A small gear on the end of a motor-driven shaft turns a larger one in a robot's wrist. Distances run from the outer face of the shaft's ball bearing.

- Mate: 40 teeth, module 0.8, 20° pressure angle, 23.6 mm away; its teeth lie from 7 to 17 mm. Ratio 40:19.
- Shaft: 8 mm across as far as 16.8 mm, with a key 2 mm wide and 12 long, sunk 1.2 mm. An end screw and washer clamp the gear against the bearing.
- The bearing's inner ring is 13.8 mm across; only that may be touched.
- A circlip beside the bearing leaves 16.4 mm between its lugs.
- Beyond 6 mm the gear turns in a 20 mm bore.
- Torque 1.8 N·m at peak, speed up to 6,000 rpm, in oil.
- 6,000 a year.

The ratio and the distance fix 19 teeth of module 0.8, which makes the gear 16.8 mm across. That would foul the circlip's lugs at 16.4. So a hub 12.5 mm across and 7 mm long passes through the circlip, rests on the bearing's inner ring alone and carries the 10 mm wide teeth out to their mate.

Peak tooth force is 1.8 / 0.0076 = 237 N. Over 10 mm of width that bends the teeth with roughly 95 MPa, so wear at high speed matters more than strength. Case-hardened 16MnCr5 gives a hard flank over a tough core. The blank is turned, hobbed and broached, then hardened and ground in the bore, which corrects the fit on the shaft.

The tight spot is the keyway. It leaves about 1.5 mm under the tooth roots and 1.15 mm in the hub. The key itself is pressed with only 450 N / 8 mm² = 56 MPa.

The part in build123d (millimetres):

```python
"""Wrist pinion. z = 0 is its toothed end, 17 mm out from the bearing's face; the hub's end, at z = 17, rests on the bearing."""

import math
from collections import namedtuple
from functools import partial
from build123d import *

Round = namedtuple("Round", "outside inside edge", defaults=((), 0.5))  # steps (diameter, length) from z = 0 up
Gear = namedtuple("Gear", "module teeth width hub hub_length bore")


def polar(radius, angle, centre=(0, 0)):
    return centre[0] + radius * math.cos(math.radians(angle)), centre[1] + radius * math.sin(math.radians(angle))


def oblong(u0, u1, v0, v1, radius=0):
    return [(u0, v0, radius), (u1, v0, radius), (u1, v1, radius), (u0, v1, radius)]


PLAN = Plane.XY
KEYS = {8: (2, 1.2, 12), 9: (3, 1.8, 10), 14: (5, 3, 16), 15: (5, 3, 16), 19: (6, 3.5, 22)}  # DIN 6885, by shaft: width, depth in the shaft, length
SMALL_PINION = Gear(0.8, 19, 10, 12.5, 7, 8)
BACKLASH = 0.06  # of the module, off each tooth


def corner_arcs(corners):
    """Start, middle and end of the arc at each corner; one point three times at a sharp one."""
    arcs = []
    for before, (u, v, r), after in zip(corners[-1:] + corners[:-1], corners, corners[1:] + corners[:1]):
        tip = Vector(u, v)
        a, b = (Vector(*before[:2]) - tip).normalized(), (Vector(*after[:2]) - tip).normalized()
        half = math.radians(a.get_angle(b)) / 2
        arcs.append((tip + a * (r / math.tan(half)), tip + (a + b).normalized() * (r / math.sin(half) - r), tip + b * (r / math.tan(half))) if r else (tip, tip, tip))
    return arcs


def shape(corners, plane=PLAN, level=0.0):
    """The sketch of an outline at a level of a plane."""
    arcs = corner_arcs(corners)
    with BuildSketch(plane.offset(level)) as sketch:
        with BuildLine():
            for (start, middle, end), following in zip(arcs, arcs[1:] + arcs[:1]):
                if start != end:
                    ThreePointArc(start, middle, end)
                if end != following[0]:
                    Line(end, following[0])
        make_face()
    return sketch.sketch


def slab(corners, start, end, plane=PLAN, mode=Mode.ADD):
    extrude(shape(corners, plane, start), end - start, dir=plane.z_dir, mode=mode)


def spun(points):
    """A solid turned about z from (radius, z) points."""
    with BuildPart() as body:
        with BuildSketch(Plane.XZ):
            with BuildLine():
                Polyline(*points, close=True)
            make_face()
        revolve(axis=Axis.Z)
    return body.part


def contour(steps, edge, way):
    """(radius, z) along the outside (way 1) or the bore (way -1) of a turned piece, with each outer corner chamfered."""
    points, z = [], 0
    for k, (d, length) in enumerate(steps):
        for neighbour, level, inward in ((k - 1, z, 1), (k + 1, z + length, -1)):
            drop = way * (d - steps[neighbour][0]) / 2 if 0 <= neighbour < len(steps) else 2 * edge
            c = min(edge, drop / 2)
            points += [(d / 2 - way * c, level), (d / 2, level + inward * c)][::inward] if c > 0 else [(d / 2, level)]
        z += length
    return points


def turned(size, start=0.0):
    outside = contour(size.outside, size.edge, 1)
    inside = contour(size.inside, size.edge, -1) if size.inside else [(0, 0), (0, outside[-1][1])]
    return spun([(r, start + z) for r, z in outside + inside[::-1]])


def half_tooth_angle(module, teeth, r):
    """Half the thickness of a 20 degree involute tooth at a radius, in degrees."""
    pitch = module * teeth / 2
    roll = [math.acos(min(pitch * math.cos(math.radians(20)) / radius, 1)) for radius in (pitch, r)]
    return math.degrees((math.pi / 2 - BACKLASH) / teeth + math.tan(roll[0]) - roll[0] - math.tan(roll[1]) + roll[1])


def toothed(gear):
    """The sketch of a spur gear, with a tooth on +x."""
    pitch = gear.module * gear.teeth / 2
    base, root, tip = pitch * math.cos(math.radians(20)), pitch - 1.25 * gear.module, pitch + gear.module
    half_tooth = partial(half_tooth_angle, gear.module, gear.teeth)
    foot = max(base, root)
    radii = [foot + (tip - foot) * k for k in (0, 0.15, 0.4, 0.7, 1)]
    with BuildSketch() as sketch:
        with BuildLine():
            for k in range(gear.teeth):
                mid, step = 360 * k / gear.teeth, 360 / gear.teeth
                for sign in (-1, 1):
                    Spline(*[polar(r, mid + sign * half_tooth(r)) for r in radii])
                    if foot > root:
                        Line(polar(root, mid + sign * half_tooth(foot)), polar(foot, mid + sign * half_tooth(foot)))
                ThreePointArc(polar(tip, mid - half_tooth(tip)), polar(tip, mid), polar(tip, mid + half_tooth(tip)))
                ThreePointArc(polar(root, mid + half_tooth(foot)), polar(root, mid + step / 2), polar(root, mid + step - half_tooth(foot)))
        make_face()
    return sketch.sketch


def keyway_reach(bore):
    width, depth, _ = KEYS[bore]
    return bore / 2 + width - depth + 0.2


def keyway(bore, start, end):
    """The keyway of a hub, on +x."""
    slab(oblong(0, keyway_reach(bore), -KEYS[bore][0] / 2, KEYS[bore][0] / 2), start, end, mode=Mode.SUBTRACT)


def gear_blank(gear):
    return Round([(gear.module * (gear.teeth + 2), gear.width), (gear.hub, gear.hub_length)], [(gear.bore, gear.width + gear.hub_length)], 0.3)


gear = SMALL_PINION

with BuildPart() as wheel:
    add(turned(gear_blank(gear)))
    extrude(toothed(gear), gear.width + gear.hub_length, mode=Mode.INTERSECT)
    keyway(gear.bore, 0, gear.width + gear.hub_length)

result = wheel.part
```
